- Upright frame across a humanoid's torso, one at the front and one at the rear. Together they carry shelves, shoulders, top deck and skin.
- Datum: mid-plane and the hip roll axes; y sideways, z up.
- Stands on a deck at z = 74; M5 screws from below at y = ±85.
- Battery slides through: y = ±75.5, up to z = 174. M5 lock screws enter from the sides at z = 137.
- Two 6 mm shelves butt on the inner face, mid-height z = 182 and 273; M3 at y = ±55.
- Side skin: y = ±93 up to z = 190, flaring to ±116 at 375; M4 at z = 228 and 344.
- Shoulder plates seat at y = ±110 above z = 375; M4 at z = 388 and 456.
- Top deck at z = 487; M4 at y = ±80.
- A flat cover lies on the rear frame's outer face; M4 at (±85, 150), (±92, 273), (±100, 420), (±15, 480.5). The chest cover stands on the front frame's with 10 mm bosses; M4 at (±92, 273), (±100, 420).
- Load: the hanging robot, up to 310 N a leg; its cords pull on the shoulder plates at y = ±120.
- 40 a year.

Nearly everything in the torso screws to this frame, from its faces and from its edges. The edges decide the thickness: M5 and M4 threads need metal on both sides, so I take 10 mm plate. Strength is no issue. 310 N on a side bar of about 13 × 10 mm, less a 5.5 mm slot, is 4 MPa. The cords also pull 35 mm outboard of the legs' middle. If the side bar took all of that alone, 310 N × 35 mm = 10.9 N m on a section modulus of 260 mm³ would add 42 MPa, which makes 46. 6061-T6 yields at about 240 MPa, so it is enough.

The outline is an upside-down U below, so the battery passes between the legs with 1 mm a side, and a ladder above. Its two lower bars lie where the shelves land and are 12 mm high; the top one is 14 mm. Slots 5.5 mm wide run along the sides and the top bar, between the screws, to save weight.

The rear cover lies flat on the outer face, so the shelf screws' heads are sunk 3.4 mm. The frame is symmetrical and has the holes for both covers, so one piece serves front and rear, turned half round.

A laser cuts the profile. The slots and face holes are milled, and the edge threads are made in a jig.

The part in CadQuery (millimetres):

```python
"""Torso frame."""

import math
import cadquery as cq

SIDES = {"right": -1, "left": 1}
PITCH = {2: 0.4, 2.5: 0.45, 3: 0.5, 4: 0.7, 5: 0.8, 6: 1, 8: 1.25}
CLEARANCE = {2: 2.2, 2.5: 2.7, 3: 3.4, 4: 4.5, 5: 5.5, 6: 6.6, 8: 9}
CAP_HEAD = {2: 3.8, 2.5: 4.5, 3: 5.5, 4: 7, 5: 8.5, 6: 10, 8: 13}  # ISO 4762


def symmetric(*half):
    """Corners of an outline's right half, and their mirror images."""
    return [*half, *((-y, z) for y, z in half[::-1])]


def tapped(point, out, m, depth):
    """A blind thread, drilled two pitches deeper."""
    plane = cq.Plane(origin=point, xDir=(1, 0, 0), normal=out)
    thread = cq.Workplane(plane).circle(m / 2).extrude(-depth)
    drill = cq.Workplane(plane).circle((m - PITCH[m]) / 2).extrude(-(depth + 2 * PITCH[m]))
    return thread.union(drill)


FRAME_T, FRAME_LEG = 10, 85  # thickness, and the middle of the legs
FRAME_WAIST, FRAME_CHEST = 93, 116
DECK_Z = (64, 74)
RAIL_Y = 76
CREASE_Z, FRAME_TOP = (190, 375), 487
FLARE = (FRAME_CHEST - FRAME_WAIST) / (CREASE_Z[1] - CREASE_Z[0])  # slope of the sides
SHOULDER_PLATE_T = 6
SHOULDER_FACE = FRAME_CHEST - SHOULDER_PLATE_T
SHELF_T, SHELF_Z = 6, {"power": 179, "computer": 270}
SHELF_Y = (-55, 55)  # of their screws
FRAME_SLOT_R = 2.75
FRAME_SLOTS = [((85, 98), (85, 127)), ((92.3, 238), (95.2, 262)), ((98.2, 284), (104.4, 334)), ((103, 398), (103, 411)), ((103, 429), (103, 446)), ((25, 480), (70, 480))]  # along the middle of its bars, between the screws
TOP_SCREW_Y = 80
SHOULDER_PLATE_SCREW_Z = (388, 456)
FACE_SCREWS = [(y, z) for half, z in ((85, 150), (92, 273), (100, 420)) for y in (-half, half)]  # of the back panel, and the upper four of the chest
LOCK_Z = 137
BEACON_SCREWS = [(y, 480.5) for y in (-15, 15)]
SIDE_SCREW_Z = (228, 344)  # on the flare

# Front and rear frame of the cage, with its outer face at x = 0
leg, bay = RAIL_Y + 0.5, SHELF_Z["power"] - 3
frame = (
    cq.Workplane("YZ")
    .polyline(symmetric((leg, bay), (leg, DECK_Z[1]), (FRAME_WAIST, DECK_Z[1]), (FRAME_WAIST, CREASE_Z[0]), (FRAME_CHEST, CREASE_Z[1]),
                        (SHOULDER_FACE, CREASE_Z[1]), (SHOULDER_FACE, FRAME_TOP)))
    .close()
    .extrude(-FRAME_T)
    .edges("|X")
    .edges(cq.selectors.BoxSelector((-FRAME_T - 1, -leg - 1, bay - 1), (1, leg + 1, bay + 1)))
    .fillet(3)
)

for half0, z0, half1, z1 in ((80, 188, 89, 267), (91, 279, 102, 366), (96, 346, 96, 473)):
    window = cq.Workplane("YZ").polyline(symmetric((half0, z0), (half1, z1))).close().extrude(-FRAME_T)
    frame = frame.cut(window.edges("|X").fillet(8))

frame = (
    frame
    .pushPoints([(y, z + SHELF_T / 2) for y in SHELF_Y for z in SHELF_Z.values()])
    .cboreHole(CLEARANCE[3], CAP_HEAD[3] + 0.6, 3.4)
    .pushPoints(FACE_SCREWS + BEACON_SCREWS)
    .hole(4)
)

for s in SIDES.values():
    for (y0, z0), (y1, z1) in FRAME_SLOTS:
        length = math.hypot(y1 - y0, z1 - z0) + 2 * FRAME_SLOT_R
        angle = math.degrees(math.atan2(z1 - z0, s * (y1 - y0)))
        slot = (
            cq.Workplane("YZ")
            .center(s * (y0 + y1) / 2, (z0 + z1) / 2)
            .slot2D(length, 2 * FRAME_SLOT_R, angle)
            .extrude(-FRAME_T)
        )
        frame = frame.cut(slot)
    for z in SIDE_SCREW_Z:
        y = FRAME_WAIST + (z - CREASE_Z[0]) * FLARE
        frame = frame.cut(tapped((-FRAME_T / 2, s * y, z), (0, s, -FLARE), 4, 8))
    for z in SHOULDER_PLATE_SCREW_Z:
        frame = frame.cut(tapped((-FRAME_T / 2, s * SHOULDER_FACE, z), (0, s, 0), 4, 9))
    frame = frame.cut(tapped((-FRAME_T / 2, s * TOP_SCREW_Y, FRAME_TOP), (0, 0, 1), 4, 8))
    frame = frame.cut(tapped((-FRAME_T / 2, s * FRAME_LEG, DECK_Z[1]), (0, 0, -1), 5, 13))

# Lock holes, through both legs
frame = frame.cut(cq.Workplane("XZ").center(-FRAME_T / 2, LOCK_Z).circle(5 / 2).extrude(FRAME_WAIST, both=True))

result = frame
```
